- Lid over a window in a robot's connector panel. The encoder battery and its board hang on its inner side and come out with it.
- Datum: the window's centre, seen from outside; right and up are positive.
- Panel: window 80 × 29 mm, four M4 threads at (±45, ±12).
- Board: 46 × 25 mm, centred at (−15, 0), on two press-in standoffs for Ø4.2 holes at (−33.5, 8) and (3.5, −8).
- Battery clip: 26 × 18 mm, centred at (25, 0), with M3 threads at (16, 0) and (34, 0).
- Sockets on the panel leave a free strip from 24 mm below to 23 mm above the centre.
- Indoors, dust and some oil mist; only hand forces.
- 400 a year.

Only hand forces act on this lid, so a flat plate will do. I laser cut it from 2 mm mild steel, which grips press-in standoffs, and paint it against oil mist and rust. A thin bead of sealant round the window keeps dust and mist out of the joint; it is renewed whenever the lid has been off.

It measures 102 × 38 mm with 4 mm corners. It overlaps the window by 11 mm at the ends, where the screws are, and by 4.5 mm above and below. Half its height is 19 mm, so it clears the sockets by at least 4 mm.

Four Ø4.5 holes take the M4 screws. Two Ø4.2 holes take the standoffs, and two Ø3.4 holes take screws into the clip from outside. All parts inside stay within the window's outline, so once four screws are out and the bead is cut, the lid comes off with battery and board on it.

CAD program (CadQuery, mm):

```python
"""Battery plate, seen from outside. The window's centre is at (0, 122); the face that lies on the panel is at z = 0."""

import cadquery as cq


def grid(us, vs):
    return [(u, v) for u in us for v in vs]


CLEAR = {3: 3.4, 4: 4.5, 5: 5.5, 6: 6.6, 8: 9}
SHEET = 2
BATTERY_Z = 122
BATTERY_SCREWS = grid((-45, 45), (BATTERY_Z - 12, BATTERY_Z + 12))
BOARD_AT = (-15, BATTERY_Z)
BOARD_HOLES = [(-18.5, -8), (18.5, 8)]
CELL_AT = (25, BATTERY_Z)
BOARD_POSTS = [(BOARD_AT[0] + u, BOARD_AT[1] - v) for u, v in BOARD_HOLES]
CELL_SCREWS = grid((CELL_AT[0] - 9, CELL_AT[0] + 9), (BATTERY_Z,))

result = (
    cq.Workplane("XY")
    .center(0, BATTERY_Z)
    .rect(102, 38)
    .extrude(SHEET)
    .edges("|Z")
    .fillet(4)
    .faces(">Z")
    .workplane(origin=(0, 0, 0))
    .pushPoints(BATTERY_SCREWS)
    .hole(CLEAR[4])
    .pushPoints(BOARD_POSTS)
    .hole(4.2)
    .pushPoints(CELL_SCREWS)
    .hole(CLEAR[3])
)
```
